A portable generator's petrol tank has a thin painted steel deck with a 34 mm hole. The neck carries a quarter-turn cap above it. Heights are from the deck's top face, angles from the x axis through the hole's centre.

- Stand on a flat 74 mm across and stay fuel-tight.
- Present a sealing face at height 13 mm. The cap's bead presses a seal there, between diameters 49.6 and 51.6 mm.
- Admit the cap's lug plate (46 × 14 × 2 mm, 3 mm corners) along x. Closed, it lies along y with its upper face at height 12 mm.
- Centre the cap's 41.6 mm ring.
- Stop the cap at both ends of its 90° turn, against 3 N m. Closed, the ring has gaps from −50° to 50° and opposite; it opens anticlockwise.
- Let a strainer of 36.4 mm diameter lift out; its tab stands 8.5 mm high.
- 50,000 a year.

The neck must weld to thin steel and hold a lip that lugs can grip, so I draw it from 1 mm DC01 and pierce the mouth afterwards. A 72 mm flange fits the flat and gives the weld its land.

The lug slot is 47.2 × 15.2 mm, 0.6 mm larger than the plate all round. Its rounded corners reach a diameter of 48 mm. An outside diameter of 60 mm with a 3.5 mm top radius keeps the face flat out to 53 mm, so the bead seals on unbroken metal. The 1 mm lip puts its underside at 12 mm, where the lugs bear.

The mouth is 42 mm, 0.2 mm clear of the ring on each side. Two teeth from 40° to 50° and opposite fill 10° of each 100° gap, which leaves the 90° turn. At 3 N m each takes 75 N on about 1.5 × 1 mm, or 50 MPa. They leave 38.6 mm between them, enough for the strainer.

The part in FreeCAD (millimetres):

```python
"""Filler neck."""

from math import cos, radians, sin
import FreeCAD as App
import Part
from FreeCAD import Vector

SHEET = 1
NECK_D = 60
NECK_H = 13
MOUTH = 42
LUG = (23, 7)
CAP_STOP = (40, 50)
STOP_R = 19.3


def polar(r, *angles):
    return [(r * cos(radians(a)), r * sin(radians(a))) for a in angles]


def line(x1, z1, x2, z2):
    return Part.LineSegment(Vector(x1, 0, z1), Vector(x2, 0, z2)).toShape()


def bend(x, z, r, start, end):
    points = polar(r, start, (start + end) / 2, end)
    return Part.Arc(*[Vector(x + dx, 0, z + dz) for dx, dz in points]).toShape()


# the drawn sheet: flange, neck wall and top
r_out = NECK_D / 2
r_in = r_out - SHEET
top_r = r_out - 3.5
foot_r = r_out + 2.5

profile = Part.Wire([
    line(r_out + 6, 0, r_out + 6, SHEET),
    line(r_out + 6, SHEET, foot_r, SHEET),
    bend(foot_r, SHEET + 2.5, 2.5, 270, 180),
    line(r_out, SHEET + 2.5, r_out, NECK_H - 3.5),
    bend(top_r, NECK_H - 3.5, 3.5, 0, 90),
    line(top_r, NECK_H, 0, NECK_H),
    line(0, NECK_H, 0, NECK_H - SHEET),
    line(0, NECK_H - SHEET, top_r, NECK_H - SHEET),
    bend(top_r, NECK_H - 3.5, 2.5, 90, 0),
    line(r_in, NECK_H - 3.5, r_in, SHEET + 2.5),
    bend(foot_r, SHEET + 2.5, 3.5, 180, 270),
    line(foot_r, 0, r_out + 6, 0),
])
neck = Part.Face(profile).revolve(Vector(0, 0, 0), Vector(0, 0, 1), 360)

# the mouth, with two cap stops left standing and a slot for the lugs
base = Vector(0, 0, NECK_H - 2)
start, end = CAP_STOP
corners = [Vector(x, y, base.z) for x, y in polar(1, end, start) + polar(MOUTH, start, end)]
stop = Part.Face(Part.makePolygon(corners + corners[:1])).extrude(Vector(0, 0, 4))
opposite_stop = stop.rotated(Vector(0, 0, 0), Vector(0, 0, 1), 180)

lug_x = LUG[0] + 0.6
lug_y = LUG[1] + 0.6
lugs = Part.makeBox(2 * lug_x, 2 * lug_y, 4, Vector(-lug_x, -lug_y, base.z))
upright = [e for e in lugs.Edges if abs(e.tangentAt(e.FirstParameter).z) > 0.99]
lugs = lugs.makeFillet(3 + 0.6, upright)

mouth = (
    Part.makeCylinder(MOUTH / 2, 4, base)
    .cut(stop)
    .cut(opposite_stop)
    .fuse(Part.makeCylinder(STOP_R, 4, base))
    .fuse(lugs)
    .removeSplitter()
)

result = neck.cut(mouth)
Part.show(result)
```
